A small syringe of 13.8 mm outside diameter drives a toy, and must tilt between two side plates whose faces lie 39 mm apart inside and 44 mm outside. Each plate has a round 5.8 mm hole on the tilt axis. This piece surrounds the barrel without squeezing it and carries it in those holes. The barrel's thrust arrives through a 2.5 mm ply parallel to the side plates, 3.3 to 5.8 mm from the barrel's axis. That ply grips this piece above and below the barrel in two notches, whose floors are 24 mm apart, and mustn't slide off sideways. The thrust is 20 N along the barrel, with snatches estimated at 51 N; 50,000 a year, put together by children.

It is a flat collar across the barrel, laser-cut from 2.5 mm plywood. The 14.1 mm bore leaves the barrel 0.3 mm of play, so the piston's track stays round. Tabs 4.8 mm high reach 44 mm overall and turn on their corners in the round holes.

The notched ply slides over an arm 12 mm high, up 45 degree ramps and onto seats 24 mm high. It stops at a shoulder 3.3 mm from the axis. A screw beside it, with its head 0.1 mm away, keeps it there. There are four pilot holes, so the holder works any way round.

The thrust bends the sheet across its thickness. 20 N at 4.5 mm off centre, on supports 41.5 mm apart, makes about 190 N·mm beside the shoulder, where the bore leaves 11.5 mm of wood: 16 MPa. A 51 N snatch makes about 40, which is all I assume for plywood along its face grain, so it must be tested. The face grain must run from tab to tab: across it, thin three-ply bears only about 10 MPa, and 20 N could break the holder.

CAD program (CadQuery, mm):

```python
"""Cylinder holder, with the face grain along x, from tab to tab. Alike all four ways round. The cradle, which is the notched ply, passes over an arm, up the ramps and onto the seats, as far as the shoulders."""

import cadquery as cq

SHEET = 2.5  # bought as 2.4 to 2.6, and set to each batch as measured, so that the arms' length and the screw's place follow it
SIDE_PLAY = 0.3  # between plies that turn or slide against each other
BODY_WIDTH = 44
INNER_WIDTH = BODY_WIDTH - 2 * SHEET
SCREW_HEAD_D = 4.4
SCREW_PILOT = 1.8  # for the 2.3 mm self-tapping screw that keeps the cradle on its seats
TAB_LEAD_IN = 0.3
TRUNNION = 4.8
HOLDER_PLAY = 0.3  # the barrel slips into its bore with that play
HOLDER_ARM, HOLDER_SEAT, HOLDER_SHOULDER = 12, 24, 29  # its height at the side plates, in the cradle's notches and between the seats
SEAT_WIDTH, HOLDER_CORNER = 20, 1
CRADLE_SHOULDER = 3.3  # from the barrel's axis to the cradle's inner face, just clear of the air tube on the barrel's nozzle
LOCK_GAP, LOCK_HEIGHT = 0.1, 8.5  # a screw in the holder, whose head stands beside the cradle and keeps it on its seats
LOCK_AT = (CRADLE_SHOULDER + SHEET + LOCK_GAP + SCREW_HEAD_D / 2, LOCK_HEIGHT)
LEG_SYRINGE_OUTSIDE = 13.8

ramp = (HOLDER_SEAT - HOLDER_ARM) / 2
seats = cq.Workplane("XY").rect(SEAT_WIDTH + 2 * ramp, HOLDER_SEAT).extrude(SHEET).edges("|Z").chamfer(ramp)
shoulders = cq.Workplane("XY").rect(2 * CRADLE_SHOULDER, HOLDER_SHOULDER).extrude(SHEET).edges("|Z").fillet(HOLDER_CORNER)
arms = cq.Workplane("XY").rect(INNER_WIDTH - 2 * SIDE_PLAY, HOLDER_ARM).extrude(SHEET).edges("|Z").fillet(HOLDER_CORNER)
tabs = cq.Workplane("XY").rect(BODY_WIDTH, TRUNNION).extrude(SHEET).edges("|Z").chamfer(TAB_LEAD_IN)

holder = (
    seats.union(shoulders).union(arms).union(tabs)
    .faces(">Z").workplane(origin=(0, 0, 0))
    .hole(LEG_SYRINGE_OUTSIDE + HOLDER_PLAY)
    .rarray(2 * LOCK_AT[0], 2 * LOCK_AT[1], 2, 2)
    .hole(SCREW_PILOT)
)

result = holder
```
